The bed of a shop press has two steel channels, flanges pointing outward. Ribs stand across their hollow side and keep the flanges square to the web when work presses on top.

- Clear height between the flanges: 277 mm.
- The lower flange stands out 64 mm from the web's face, the upper one only 48 mm.
- Ribs stand 149 and 447 mm either side of the channel's middle.
- Pressing puts up to 333 kN on a channel, spread over 300 mm and centred on its web. The web carries this; the rib steadies the flange when work bears further out.
- Nothing may project beyond the flanges, where operators reach past.
- The bed is raised by a hand hoist, so weight counts.
- We need 1,400 a year, for painted steelwork in unheated sheds.

All the rib has to do is tie web and two flanges together, so a flat plate is enough. It is laser cut from 10 mm S235, which welds readily to the channel and needs no tooling.

- **Height:** 276.4 mm leaves 0.3 mm at each flange of a channel that is true to size, and the gap is small enough to weld over. But a rolled channel this deep may be some 3 mm over or under, so the rib as drawn will jam in some. Measure each delivery of channels first, and cut its ribs 0.6 mm shorter than the smallest clear height.
- **Outline:** it reaches 62 mm from the web at the foot and 46 mm at the top, with a straight sloping edge between. It follows the two unequal flanges and stays 2 mm inside both edges, so nothing sticks out once the rib sits against the web.
- **Weight:** 54 mm mean width x 276.4 x 10 mm, less the two cropped corners, is about 1.1 kg, little for the hoist to lift.

The edge against the web is straight, and both its corners are cropped by 20 mm at 45 degrees to clear the channel's root radius, about 15 mm in a rolled channel of this size. With square corners, the rib would stand some 12 mm off the web and 10 mm past the flanges. Cropped, it sits against the web and holds both flanges from 20 mm off the web to near the tip.

The part in FreeCAD (millimetres):

```python
"""Bed rib."""

import FreeCAD as App
import Part
from FreeCAD import Vector

BEAM_H = 305
BEAM_FLANGE = 78
BEAM_T = 14
PIN_HOLE = 26
BED_TOP_FLANGE = 62
RIB_T = 10
RIB_INSET = 2
RIB_CROP = 20  # clears the channel's root radius, about 15
SPARE_PINS = 4
RACK_OUT = 25
RACK_PITCH = 44
RACK = [(RACK_OUT, (k - (SPARE_PINS - 1) / 2) * RACK_PITCH) for k in range(SPARE_PINS)]
rack = False

half = BEAM_H / 2 - BEAM_T - 0.3
profile = Part.makePolygon([
    Vector(RIB_CROP, -half, 0),
    Vector(BEAM_FLANGE - BEAM_T - RIB_INSET, -half, 0),
    Vector(BED_TOP_FLANGE - BEAM_T - RIB_INSET, half, 0),
    Vector(RIB_CROP, half, 0),
    Vector(0, half - RIB_CROP, 0),
    Vector(0, RIB_CROP - half, 0),
    Vector(RIB_CROP, -half, 0),
])
rib = Part.Face(profile).extrude(Vector(0, 0, RIB_T))
if rack:
    for x, y in RACK:
        rib = rib.cut(Part.makeCylinder(PIN_HOLE / 2, RIB_T, Vector(x, y, 0)))

result = rib
Part.show(result)
```
